This conductor joins the load terminal of a 40 A circuit breaker pole to two parts inside. Measure x across from the pole's left face, u forward from the rail floor and z up from the case's lower end. An M6 terminal screw at x 7.7, z 104 presses on it at u 23.3 with 3.3 kN, and the cable is clamped against its back by a cage 9.6 mm wide inside and 8.6 mm high. A bimetal strip, x 9 to 15.8 with its top at z 92, is brazed on with its back at u 35.5. A steel tail, x 13.5 to 24, comes from behind as far as u 30, with its top face at z 94. The case ends at z 108.5 inside. Yearly need: 180,000.

Three joints in different planes have to share one piece that carries 40 A without much heat. I stamp it from 2 mm copper in a progressive die and silver plate it for the cable joint.

The terminal end is 7.6 mm wide, leaving 1 mm each side in the cage, and stands over the cage's full height. The screw presses straight through it onto the cable, so the copper is squeezed and not bent.

At z 95 the strip turns forward, then down again at u 34.5, ending at z 88. That gives the bimetal 4 mm of overlap for its braze. This bracket is 6.4 by 2 mm, or 3.1 A/mm² at 40 A. The narrow place is just behind it, where the current crosses over from the terminal end: between the inside corners at x 11.5, u 26 and x 9.4, u 31 the copper is 5.4 by 2 mm, or 3.7 A/mm². Over some 5 mm of length that makes only about 0.01 W. A flat wing reaches sideways to x 21 and lies on the steel tail over 7.5 by 4 mm. Inside bend radii equal the thickness, so the copper does not crack.

The model, in FreeCAD:

```python
"""Upper tongue."""

import FreeCAD as App
import Part
from FreeCAD import Vector
from math import sqrt

TOP_X = 7.7
TONGUE_U, TONGUE_T, TONGUE_W = 22.3, 2, 7.6
BIMETAL_U = 35.5
BIMETAL_Z = (62.5, 92)
MAIN_BIMETAL_X = (9, 15.8)
BRACKET_Z = 95
UPPER_TONGUE = [(TONGUE_U, 108.3), (TONGUE_U, BRACKET_Z), (BIMETAL_U - 1, BRACKET_Z), (BIMETAL_U - 1, BIMETAL_Z[1] - 4)]


def strip(path, thickness, start, end):
    """A strip with one square bend, its middle along path (u = -y, z), from x = start to end."""
    a, b, c = [Vector(start, -u, z) for u, z in path]
    to_a = (a - b).normalize()
    to_c = (c - b).normalize()
    half = thickness / 2
    inner, outer = thickness, 2 * thickness  # bend radii
    center = b + (to_a + to_c) * (inner + half)
    middle = (to_a + to_c) * (1 / sqrt(2))

    a_in, a_out = a + to_c * half, a - to_c * half
    c_in, c_out = c + to_a * half, c - to_a * half
    bend_a_in, bend_a_out = center - to_c * inner, center - to_c * outer
    bend_c_in, bend_c_out = center - to_a * inner, center - to_a * outer
    edges = [
        Part.LineSegment(a_in, bend_a_in).toShape(),
        Part.Arc(bend_a_in, center - middle * inner, bend_c_in).toShape(),
        Part.LineSegment(bend_c_in, c_in).toShape(),
        Part.LineSegment(c_in, c_out).toShape(),
        Part.LineSegment(c_out, bend_c_out).toShape(),
        Part.Arc(bend_c_out, center - middle * outer, bend_a_out).toShape(),
        Part.LineSegment(bend_a_out, a_out).toShape(),
        Part.LineSegment(a_out, a_in).toShape(),
    ]
    return Part.Face(Part.Wire(edges)).extrude(Vector(end - start, 0, 0))


tongue = strip([*UPPER_TONGUE[:2], (31, BRACKET_Z)], TONGUE_T, TOP_X - TONGUE_W / 2, TOP_X + TONGUE_W / 2)
# bracket of the main bimetal
bracket = strip([(26, BRACKET_Z), *UPPER_TONGUE[2:]], TONGUE_T, MAIN_BIMETAL_X[0] + 0.4, MAIN_BIMETAL_X[1])
# wing that lies on the steel tail
lap = Part.makeBox(21 - TOP_X, 31 - 26, TONGUE_T, Vector(TOP_X, -31, BRACKET_Z - TONGUE_T / 2))

result = tongue.fuse(bracket).removeSplitter().fuse(lap).removeSplitter()
Part.show(result)
```
